- Task: closes an unused SC port against dust, including its key slot and the ferrule tube. Fitted and removed by hand, 2 to 15 N.
- Datum: the coupler's middle plane and the port axis; the mouth is 13.7 mm out.
- Port: 7.41 x 9.01 mm at its narrowest, with a chamfered mouth; key slot 2 mm wide in one long side. Recesses for the hooks, 5.7 mm wide and 10.9 mm high overall, are open at the mouth.
- Latch: two sprung hooks above and below the axis, 5.4 mm apart, shoulders 7.0 mm out, facing inward. Fingers 6.9 mm apart inside, tips 5 mm wide and 8.8 mm out. Each may spread 0.8 mm.
- Ferrule tube: 4.6 mm outside, ending 6.5 mm out with a 0.4 mm, 45 degree chamfer.
- Room: neighbouring ports at 17 mm pitch; nothing beyond 22 mm out.
- Indoors, -25 to +70 °C; plastics to UL 94 V-0. Low cost matters.
- 144,000 a year.

Plain PP is cheap and soft enough to seat on a cone, but it misses V-0, which the brief asks for. So the cap is moulded in a flame-retardant PP, nearly as soft, in a grade rated V-0 at 0.6 mm or less: the wall under the beads is 0.7 mm, and the grip's floor thins to 0.66 mm beside the plug. The grade costs more than plain PP, but a cap takes only 0.53 cm³ of it. A plug of 7.3 x 8.9 mm fills the port with about 0.05 mm a side, and its side wall shuts the key slot. It leaves about 1 mm of each hook recess open above and below; there only the grip covers, about 0.25 mm off the mouth, so fine dust can reach the hooks. The ferrule tube has its own seal.

The port's own hooks hold it. They lie in two channels 5.5 mm wide, behind beads 6.2 mm apart over their crests, so each hook is spread by 0.4 mm as the cap comes off. The ramps behind the beads slope at 35 degrees and keep each hook spread by 0.15 mm at rest. That draws an inner cone onto the tube's chamfer and closes it. The grip stays 0.2 mm clear of the mouth, so the cone seats first. I expect about 8 N to pull it, to be tested.

Pocket and bore leave a 1.2 mm floor instead of a thick block. The mould parts across the side walls, which frees beads and channels; side cores form pocket and bore.

The model, in FreeCAD:

```python
"""Dust cap. The side walls guide it in; the hooks press on the ramps behind its beads and draw it onto the sleeve tube."""

import FreeCAD as App
import Part
from FreeCAD import Vector
from math import radians, tan

DRAFT = 0.5
SHELL_R = 0.3
HALF_L = 13.7
HOOK_AT = 7
HOOK_GAP = 5.4
LEAD_IN = 30
TUBE_D = 4.6
TUBE_L = 6.5
TUBE_CHAMFER = 0.4
GRIP, POCKET = (9.2, 12.7), (7, 10)
GRIP_T, POCKET_D = 3, 2.3
GRIP_AT = HALF_L + 0.2  # clear of the mouth, so that the cap seats on the sleeve tube
PLUG, PLUG_END, NOSE_CHAMFER = (7.3, 8.9), 5, 0.4  # fills the port and shuts its key slot
CHANNEL_W, CHANNEL_END, WEB = 5.5, 12.7, 5.3  # room for the fingers
BEAD, BEAD_RAMP, PRELOAD = 6.2, 35, 0.15  # each hook stays spread by the preload
CUP_D, CAP_BORE, CAP_FLOOR = 4.8, 3.6, 1.2  # leaves 0.7 under the beads; the flame-retardant PP is rated V-0 at 0.6 or less


def polygon_face(points):
    return Part.Face(Part.makePolygon(points + points[:1]))


def drafted_block(size, start, end, angle):
    """A block of this size at z = start, which narrows by the angle toward z = end."""
    height = abs(end - start)
    inset = height * tan(radians(angle))
    x, y = size[0] / 2, size[1] / 2
    block = Part.makeWedge(-x, 0, -y, inset - y, inset - x, x, height, y, y - inset, x - inset)
    # the wedge narrows along its own y
    block.Placement = App.Placement(Vector(0, 0, start), App.Rotation(Vector(0, 1, 0), Vector(0, 0, end - start)))
    return block


def parted_block(size, back, front):
    """A block between two heights, drafted both ways from y = 0; its back stays flat."""
    x, y = size[0] / 2, size[1] / 2
    inset = y * tan(radians(DRAFT))
    outline = [(x, 0), (x - inset, y), (inset - x, y), (-x, 0), (inset - x, -y), (x - inset, -y)]
    profile = [(0, front), (y, front + inset), (y, back), (-y, back), (-y, front + inset)]
    side = polygon_face([Vector(-size[0], v, z) for v, z in profile]).extrude(Vector(2 * size[0], 0, 0))
    block = polygon_face([Vector(u, v, front) for u, v in outline]).extrude(Vector(0, 0, back - front))
    return block.common(side)


def cap_pocket():
    block = drafted_block(POCKET, GRIP_AT + GRIP_T, GRIP_AT + GRIP_T - POCKET_D, 2 * DRAFT)
    corners = [e for e in block.Edges if e.BoundBox.ZLength > POCKET_D / 2]
    return block.makeFillet(SHELL_R, corners)


def cap_bore():
    """The hollow of the nose; its cone seats on the chamfer of the sleeve tube and shuts the sleeve in."""
    apex = TUBE_L + TUBE_D / 2 - TUBE_CHAMFER
    floor = GRIP_AT + GRIP_T - POCKET_D - CAP_FLOOR
    narrow = CAP_BORE / 2 - (floor - TUBE_L) * tan(radians(2 * DRAFT))
    profile = [
        (0, PLUG_END),
        (CUP_D / 2, PLUG_END),
        *[(d / 2, apex - d / 2) for d in (CUP_D, CAP_BORE)],
        (narrow, floor),
        (0, floor),
    ]
    return polygon_face([Vector(r, 0, z) for r, z in profile]).revolve(Vector(0, 0, 0), Vector(0, 0, 1), 360)


ramp = [(d / 2, HOOK_AT + (HOOK_GAP / 2 + PRELOAD - d / 2) / tan(radians(BEAD_RAMP))) for d in (BEAD, WEB)]
section = [(BEAD / 2, 0), (PLUG[1], 0), (PLUG[1], CHANNEL_END), (WEB / 2, CHANNEL_END), *reversed(ramp)]
channel = polygon_face([Vector(-CHANNEL_W / 2, y, z) for y, z in section]).extrude(Vector(CHANNEL_W, 0, 0))

# the lead-in leaves the nose smaller than the plug by the chamfer on each side
spread = (GRIP_AT + GRIP_T - PLUG_END) * tan(radians(LEAD_IN)) - NOSE_CHAMFER
nose = drafted_block([size + 2 * spread for size in PLUG], GRIP_AT + GRIP_T, PLUG_END, LEAD_IN)

result = (
    parted_block(PLUG, GRIP_AT + GRIP_T, PLUG_END)
    .common(nose)
    .fuse(parted_block(GRIP, GRIP_AT + GRIP_T, GRIP_AT))
    .cut(channel)
    .cut(channel.mirror(Vector(0, 0, 0), Vector(0, 1, 0)))
    .cut(cap_pocket())
    .cut(cap_bore())
    .removeSplitter()
)
Part.show(result)
```
